This is the front end of a small gear reducer's housing: it bolts to the machine at z = 0 (positive toward the motor) with four M3 screws at its corners on a 50 mm circle, centres in a 26 H7 register 3 mm deep, and must stay within a 50 mm square. It holds a 12 × 28 × 8 mm ball bearing at z = 1.5 to 9.5, secured from behind by a 0.5 mm shim and a 28 × 1.2 mm bore circlip, clears a 27 mm rotor behind that and an 18.1 mm shaft circlip in front, and meets a 40 mm steel tube at z = 10 whose 35 H6 recess is 7.2 mm deep, with four radial M2.5 screws (the first on top) and a 2 × 4 mm dowel at 225 degrees, all at z = 13.5. The joint carries 8 N m and the bearing 345 N radially and 200 N axially, under IP54; 1,800 are needed a year.

The flange has to put the bearing true to the tube, because the gears are centred through it. I turn it from 6061-T6 bar, with spigot, bearing seat, mounting face and pilot in one chucking, then mill the 45 mm square and drill it.

The spigot is 35.01 mm, a light press in the recess, and 6.5 mm long, so it stops 0.7 mm short of the recess floor. Its wall round the 28 mm seat is 3.5 mm, all of it thread for the M2.5 screws: 8,000 N mm / 17.5 mm / 4 is 114 N each. The bearing stops on a lip with a 24 mm bore, which clears the shaft circlip. The 25.99 mm pilot stands 2 mm high, clear of the register's floor.

A 39 mm neck behind the 6 mm plate leaves room for the M3 heads. The dowel hole is vented into the bore, so no air is trapped when the dowel goes in.

CAD program (OpenSCAD, mm):

```openscad
/* Output flange. z = 0 is the mounting face. */

$fn = 192;
eps = 0.01;

BREAK = 0.2;  // broken edge
EDGE = 0.3;  // chamfer
LEAD = 0.5;  // lead-in of spigots and seats
FRONT_BEARING_D = 28;  // 6001, seat H6; it alone locates the shaft endways
FRONT_BEARING_W = 8;
BORE_CLIP_T = 1.2;  // DIN 472
BORE_GROOVE_W = 1.3;
FRONT_GROOVE_D = 29.4;
SHIM_T = 0.5;
FRONT_RECESS_D = 35;
FRONT_SPIGOT_D = FRONT_RECESS_D + 0.01;
SPIGOT_L = 6.5;
BODY_SCREWS = 4;  // round the spigot
BODY_SCREW_D = 2.5;
FRONT_SCREW_Z = 3.5;  // from the tube's front end
BODY_THREAD_L = 4.3;  // right through the flange's spigot
DOWEL_D = 2;
DOWEL_IN = 3;
DOWEL_HOLE_D = DOWEL_D - 0.01;  // press fit; the dowel stops on the drill's cone
DOWEL_DRILL_D = 1.9;
DOWEL_VENT_D = 1;  // where the cone runs out in the flange's bore
DOWEL_ANGLE = 225;  // between two screws
DOWEL_Z = 3.5;  // from the tube's front end
FLANGE_W = 45;
FLANGE_T = 6;
FLANGE_CORNER_D = 58;
NECK_D = 39;
NECK_L = 4;
NECK_FILLET = 0.8;
PILOT_D = 26 - 0.01;  // 26 h7, centres the gearbox in the machine
PILOT_L = 2;
MOUNT_PCD = 50;  // for four M3 screws
MOUNT_HOLE_D = 3.4;
LIP_BORE = 24;  // the front bearing's outer ring stops on it
LIP_T = 1.5;
RING_AT = FLANGE_T + NECK_L;
FRONT_BEARING_AT = LIP_T;
SHOULDER_AT = FRONT_BEARING_AT + FRONT_BEARING_W;
FRONT_CLIP_AT = SHOULDER_AT + SHIM_T;
FLANGE_END = RING_AT + SPIGOT_L;
FRONT_GROOVE_AT = FRONT_CLIP_AT + BORE_CLIP_T - BORE_GROOVE_W;

module turned_body() {
    rotate_extrude()
        polygon(concat(
            [
                // lip and pilot
                [LIP_BORE / 2, -PILOT_L + EDGE],
                [LIP_BORE / 2 + EDGE, -PILOT_L],
                [PILOT_D / 2 - EDGE, -PILOT_L],
                [PILOT_D / 2, -PILOT_L + EDGE],
                [PILOT_D / 2, 0],
                // flange
                [FLANGE_CORNER_D / 2 - EDGE, 0],
                [FLANGE_CORNER_D / 2, EDGE],
                [FLANGE_CORNER_D / 2, FLANGE_T - EDGE],
                [FLANGE_CORNER_D / 2 - EDGE, FLANGE_T]
            ],
            // neck fillet
            [for (i = [0 : 12]) let (a = 270 - i * 90 / 12)
                [NECK_D / 2 + NECK_FILLET * (1 + cos(a)),
                 FLANGE_T + NECK_FILLET * (1 + sin(a))]],
            [
                [NECK_D / 2, RING_AT - BREAK],
                [NECK_D / 2 - BREAK, RING_AT],
                // spigot
                [FRONT_SPIGOT_D / 2, RING_AT],
                [FRONT_SPIGOT_D / 2, FLANGE_END - LEAD],
                [FRONT_SPIGOT_D / 2 - LEAD, FLANGE_END],
                // bearing seat
                [FRONT_BEARING_D / 2 + LEAD, FLANGE_END],
                [FRONT_BEARING_D / 2, FLANGE_END - LEAD],
                [FRONT_BEARING_D / 2, FRONT_BEARING_AT],
                [LIP_BORE / 2, FRONT_BEARING_AT]
            ]
        ));
}

// Radial thread holes of the body screws
module body_screw_holes() {
    for (k = [0 : BODY_SCREWS - 1])
        rotate([0, 0, k * 360 / BODY_SCREWS])
            translate([0, FRONT_SPIGOT_D / 2, RING_AT + FRONT_SCREW_Z])
                rotate([-90, 0, 0])
                    translate([0, 0, -BODY_THREAD_L])
                        cylinder(d = BODY_SCREW_D, h = BODY_THREAD_L + eps);
}

// Dowel hole with the drill's cone and the vent, z pointing outward
module dowel_hole() {
    cone_l = (DOWEL_DRILL_D - DOWEL_VENT_D) / 2 / tan(118 / 2);
    rotate([0, 0, DOWEL_ANGLE])
        translate([FRONT_SPIGOT_D / 2, 0, RING_AT + DOWEL_Z])
            rotate([0, 90, 0])
                rotate_extrude()
                    polygon([
                        [0, -2 * DOWEL_IN],
                        [DOWEL_VENT_D / 2, -2 * DOWEL_IN],
                        [DOWEL_VENT_D / 2, -DOWEL_IN - cone_l],
                        [DOWEL_DRILL_D / 2, -DOWEL_IN],
                        [DOWEL_HOLE_D / 2, -DOWEL_IN],
                        [DOWEL_HOLE_D / 2, eps],
                        [0, eps]
                    ]);
}

module flange() {
    difference() {
        intersection() {
            turned_body();
            cube([FLANGE_W, FLANGE_W, 2 * FLANGE_END + 2], center = true);
        }
        translate([0, 0, FRONT_GROOVE_AT])
            cylinder(d = FRONT_GROOVE_D, h = BORE_GROOVE_W);
        for (k = [0 : 3])
            rotate([0, 0, 45 + k * 90])
                translate([MOUNT_PCD / 2, 0, -1])
                    cylinder(d = MOUNT_HOLE_D, h = FLANGE_T + 2);
        body_screw_holes();
        dowel_hole();
    }
}

flange();
```
